- Job: hold a cable tail against the inside of a robot neck drive's lid, so that twisting ends before the tail's solder joints. The neck turns ±80°.
- Datum: the lid's flat inner face, and the drive's shaft axis square to it.
- Tail: two power cores of 2 mm side by side with a 1 mm bus pair lying on them, 2.64 mm high in all. It runs radially into the hollow shaft.
- One USB cable of 2.5 mm passes on either side of the tail. These must not be crushed.
- Lid: two holes for 2 mm screws, 8.4 mm to one side of the shaft axis and 12 mm either way from the tail's middle. The screws come from outside.
- Room: 19 mm radius about the shaft axis. A turning ring of 14 mm diameter comes down to 4.9 mm above the lid.
- Indoors, dry. 100 a year.

The clamp has to grip one cable and spare its two neighbours, so the depth of the groove is the real decision. Powder printing holds about ±0.2 mm. A groove of 2.54 mm, which at nominal size squeezes the bare 2.64 mm tail by 0.1 mm, would come out 2.34 to 2.74 mm deep: at one end it would crush the 2.5 mm USB cables by 0.16 mm, at the other the tail would lie loose by 0.1 mm.

So I make the groove 2.9 mm deep, and a turn of silicone tape, 0.3 mm thick as wound, goes round the tail alone where the clamp grips it. The tail then stands 3.24 mm high and is squeezed by 0.14 to 0.54 mm, and the USB cables keep at least 0.2 mm of play. The cables and the tape are 2 × 2 + 2 × 0.3 + 2 × 2.5 = 9.6 mm wide; with 0.3 mm of play on either side the groove is 10.2 mm wide. Its inner corners are rounded at 0.9 mm.

The bar is 4 mm wide and 4.1 mm thick, which leaves 1.2 mm over the groove and 0.8 mm under the turning ring. Round ends of 5.4 mm diameter give the screws 1.9 mm of wall around 1.6 mm pilot holes, in which they form their own threads.

A hundred such small pieces don't pay for a mould. I print them in PA12 powder, which is tough enough for formed threads and doesn't cut the cable's jacket.

The part in OpenSCAD (millimetres):

```openscad
// Neck tail clamp. Two screws draw it up to the lid, and squeeze the tail between the two, so that its twist ends before its solder joints.
// core: the thickness of the tail's cores; beside: that of a further cable on either side.
// Z = 0 is the lid's inner face, and Z points into the drive. The origin is the middle of the bar; the shaft axis stands 8.4 mm from it along X.

$fn = 96;
eps = 0.5;

BRANCH = 2;
USB = 2.5;
LAY = 0.57;
TAIL_CLAMP = [4, 4.1];  // a tail clamp's width and thickness
CLAMP_SCREW_Y = 12;
CLAMP_PILOT = 1.6;
SQUEEZE = 0.34;  // how far it presses into the taped tail
TAPE = 0.3;  // the silicone tape round the tail, as wound
PLAY = 0.3;  // the cables' play on either side

core = BRANCH;
beside = USB;

wide = TAIL_CLAMP[0];
thick = TAIL_CLAMP[1];
groove = (LAY + 0.75) * core + 2 * TAPE - SQUEEZE;
half = core + TAPE + beside + PLAY;

module oblong(u0, u1, v0, v1, r) {
    translate([u0 + r, v0 + r])
        offset(r = r)
            square([u1 - u0 - 2 * r, v1 - v0 - 2 * r]);
}

module outline() {
    difference() {
        union() {
            square([wide, 2 * CLAMP_SCREW_Y], center = true);
            for (way = [1, -1])
                translate([0, way * CLAMP_SCREW_Y])
                    circle(r = 2.7);
        }
        for (way = [1, -1])
            translate([0, way * CLAMP_SCREW_Y])
                circle(d = CLAMP_PILOT);
    }
}

difference() {
    linear_extrude(height = thick)
        outline();
    translate([-wide / 2 - eps, 0, 0])
        rotate([90, 0, 90])
            linear_extrude(height = wide + 2 * eps)
                oblong(-half, half, -2, groove, core / 2 - 0.1);
}
```
